- Purpose: keeps the two grips of a pocket pipe cutter shut against a spring, and swings clear for use.
- Hinge: two 1.8 mm holes on one axis in the fixed grip's tail, through walls 2.9 mm thick; outer faces 20 mm apart. Hole mouths are coned to 3.4 mm.
- Catch: a notch across the back of the moving grip, which is 17 mm thick. Its floor is 31.75 mm from the hinge axis when locked.
- The moving grip's tail reaches 33.2 mm from the hinge when locked, and 29.4 mm when the grips are squeezed for release.
- Pull when locked: about 6 N.
- Fitted and moved by hand, without tools; sweat and rain.
- 50,000 a year.

With only 6 N to hold, one bent wire can be hinge, arms and catch together. Stainless 301 spring wire needs no coating and can be sprung open over the grip. A wire former makes its four bends, all in one plane and all at 2 mm radius, and tumbling smooths it.

The 1.5 mm wire turns freely in the 1.8 mm holes. Fitted, the legs are 21.5 mm apart on centre, leaving 20 mm inside, so they lie against the grip's faces. Each inturned end runs 4 mm from the leg's centre, enough to pass through the wall, and the coned mouths clear its bend.

Legs bent parallel touch the faces but don't press on them, so nothing holds the bail clear in use: it can drop between the open grips or back over the moving one. Each leg is therefore bent 5° further in at the crossbar, which sets its free end 2.8 mm inward; sprung back out to the faces, each leg presses with about 6 N, ample to hold a wire of little over 1 g by friction. To fit the bail, one end goes into its hole and the other is sprung over the grip with about 9 N; that stresses the wire to some 900 MPa, about half its strength, so the legs keep their set.

Fitted, the crossbar's centre is 32.5 mm from the hinge, which puts its inner side at 31.75 mm, on the notch's floor. The locked tail overlaps it by 1.4 mm. Squeezing the grips gives over 2 mm of clearance.

CAD program (OpenSCAD, mm):

```openscad
// Bail, as bent, before its legs are sprung out to the grip.

$fn = 96;
eps = 0.01;

BODY_T = 20;
BAIL_D = 1.5;
BAIL_REACH = 32.5;
// width, inturned ends and bends, on the wire's centre
BAIL_W = BODY_T + BAIL_D;
BAIL_END = 4;
BAIL_R = 2;
BAIL_PINCH = 5;  // degrees that each leg is bent in beyond its seat, to grip the body by friction

side = BAIL_W / 2;
corner = BAIL_R * (1 + sin(BAIL_PINCH)) / cos(BAIL_PINCH);  // from the crossbar's sharp corner to either end of its bend
straight = BAIL_REACH - corner - BAIL_R;

// straight wire along +y, BAIL_R out from the z axis, sunk by eps into what it starts from
module wire(length) {
    translate([BAIL_R, -eps, 0])
        rotate([-90, 0, 0])
            cylinder(d = BAIL_D, h = length + eps);
}

// bend about the z axis, from the x axis on
module bend(angle) {
    rotate_extrude(angle = angle)
        translate([BAIL_R, 0])
            circle(d = BAIL_D);
}

// half the bail, from the crossbar's middle
module half() {
    rotate([90, 0, 0])
        translate([BAIL_REACH - BAIL_R, 0, 0]) {
            wire(side - corner + eps);
            translate([0, side - corner, 0]) {
                bend(90 + BAIL_PINCH);
                rotate(90 + BAIL_PINCH) {
                    wire(straight + eps);
                    translate([0, straight, 0]) {
                        bend(90);
                        rotate(90) wire(BAIL_END - BAIL_R);
                    }
                }
            }
        }
}

union() {
    half();
    mirror([0, 0, 1]) half();
}
```
